Five suction probes, 5 to 8 mm thick, stand in a tall holder on a garage trolley, and this part closes the holder's funnel while keeping the probes apart. The funnel's rim is 72 mm outside and 68 mm inside. Around it runs a bead 73.4 mm across, with a square underside 6 mm below the rim; the bead is full to 4.5 mm below the rim and fades out by 2 mm below. The part must go on by hand and stay on when a probe is pulled out. The probes drip warm oil, which has to fall back into the holder. Output is 3,000 a year.

The bead invites a snap fit, so I mould the lid in polypropylene, which stands oil and stretches without cracking. Its skirt narrows to 72.3 mm across near the mouth and must pass 73.4 mm, a stretch of 1.5 %. Inside, a groove's lower shoulder then catches under the bead. A square one would keep an upward pull from ramping it off, but the mould needs it sloped, as shown below.

The roof is 3 mm thick and rests on the funnel's rim. Three spokes, 5 mm wide, divide it into three windows inside a 65 mm circle. Probes can be sorted between them and still lean freely, and oil drips straight through. The windows' corners are rounded to 4 mm, so a probe slides along them without catching.

The lid is 76.5 mm across and 18 mm high, with an edge that stands 6 mm above the roof. The undercut is shallow, and the lid need stretch only 1.8 % to leave the mould's core. With a square shoulder it couldn't be pushed off, though: that would catch under the core's ring just as it does under the bead. So the shoulder slopes at 45°, from 72.3 mm across at 2.35 mm above the mouth to 73.6 mm across at 3 mm, and the mould needs no moving parts for it. The slope clears the bead by 0.1 mm. A hard pull can ramp the lid off, but it still comes off harder than it goes on, since the bead's upper side slopes only 16° from the wall. At a friction of 0.3, the pull is (0.3 + 1) / (1 - 0.3) = 1.9 times the skirt's squeeze and the push (0.3 + 0.28) / (1 - 0.3 × 0.28) = 0.6 times, so it takes about three times the push. A probe on its way out only rubs along its window, and drags the lid up with 0.3 of the force that leans it there, so the lid stays on.

CAD program (CadQuery, mm):

```python
"""Holder lid, as it sits: z = 0 is the skirt's mouth, and the funnel's rim is at z = LID_OVER."""

import math

import cadquery as cq

FUNNEL_D = 72
LID_H = 18
LID_OVER = 9

r = FUNNEL_D / 2 + 0.05
lid = (
    cq.Workplane("XZ")
    .polyline([
        (r + 0.15, 0), (r + 2.2, 0), (r + 1.9, LID_H), (r - 1, LID_H),
        (r - 1.3, LID_OVER + 3), (0, LID_OVER + 3), (0, LID_OVER), (r, LID_OVER),
        (r + 0.03, 7.1), (r + 0.7, 4.6),
        (r + 0.75, 3), (r + 0.1, 2.35),  # the shoulder, at 45 degrees so that the lid can be pushed off the mould's core
    ])
    .close()
    .revolve(360, (0, 0, 0), (0, 1, 0))
    .faces(">Z").edges(cq.selectors.RadiusNthSelector(-1)).fillet(0.8)
)

# one of three windows, between spokes 5 wide
window_r = r - 3.5
half_angle = math.radians(60) - math.asin(2.5 / window_r)
x, y = window_r * math.cos(half_angle), window_r * math.sin(half_angle)
window = (
    cq.Workplane("XY", origin=(0, 0, LID_OVER))
    .moveTo(2.5 / math.sin(math.radians(60)), 0)
    .lineTo(x, -y)
    .threePointArc((window_r, 0), (x, y))
    .close()
    .extrude(4)
    .edges("|Z").fillet(4)
)
for angle in (114, 234, 354):
    lid = lid.cut(window.rotate((0, 0, 0), (0, 0, 1), angle))

result = lid
```
